In the foreline of a diffusion pump, a stack of plates keeps oil from leaving with the gas. Rings that are open in the middle alternate with closed disks. This is the ring.

- The stack stands in an upright pipe of 128 mm bore and is lifted out for washing.
- The lowest ring rests on the edge of a 122.3 mm bore and carries the stack, about 0.6 kg.
- A circlip above the top ring reaches in to a radius of 61 mm, and catches the stack when gas rushes up.
- An M8 rod runs through the centre. Tube spacers 12 mm across and 34 long, and M8 nuts at the ends, clamp the plates on it.
- The disks are 96 mm across. No straight way may lead past two rings and the disk between, yet the gas needs about as much area through a ring as round a disk.
- Vacuum, warm silicone oil, solvent at each wash.
- 450 a year.

A flat plate is enough here, so the ring is laser cut from 1.5 mm stainless sheet. It can stay bare in vacuum and doesn't rust after washing.

At 126 mm outside it slides in the pipe with 1 mm a side. Even pushed fully over, it still overlaps the 122.3 mm edge by 0.85 mm and the circlip by 1 mm.

The window is 88 mm across, so each 96 mm disk covers it by 4 mm all round. Less the hub and spokes it has 5,250 mm² open, against 5,630 mm² round a disk, so neither chokes the other.

A 24 mm hub with an 8.5 mm hole seats the spacers and nuts. Two spokes 6 mm wide join it to the rim. In the lowest ring they carry the stack: 3 N each, 49 mm in from the edge that the ring stands on, bends them at 3 × 49 / 2.25 = 65 MPa by the hub, well below the sheet's yield.

The part in build123d (millimetres):

```python
"""Baffle ring."""

from build123d import *

BAFFLE_T, BAFFLE_RING, BAFFLE_DISK, BAFFLE_WINDOWS, BAFFLE_SPOKE = 1.5, 126, 96, (24, 88), 6
ROD_HOLE = 8.5

with BuildPart() as plate:
    with BuildSketch():
        Circle(BAFFLE_RING / 2)
        Circle(BAFFLE_WINDOWS[1] / 2, mode=Mode.SUBTRACT)
        Circle(BAFFLE_WINDOWS[0] / 2)
        Rectangle(BAFFLE_DISK, BAFFLE_SPOKE)
        Circle(ROD_HOLE / 2, mode=Mode.SUBTRACT)
    extrude(amount=BAFFLE_T)

result = plate.part
```
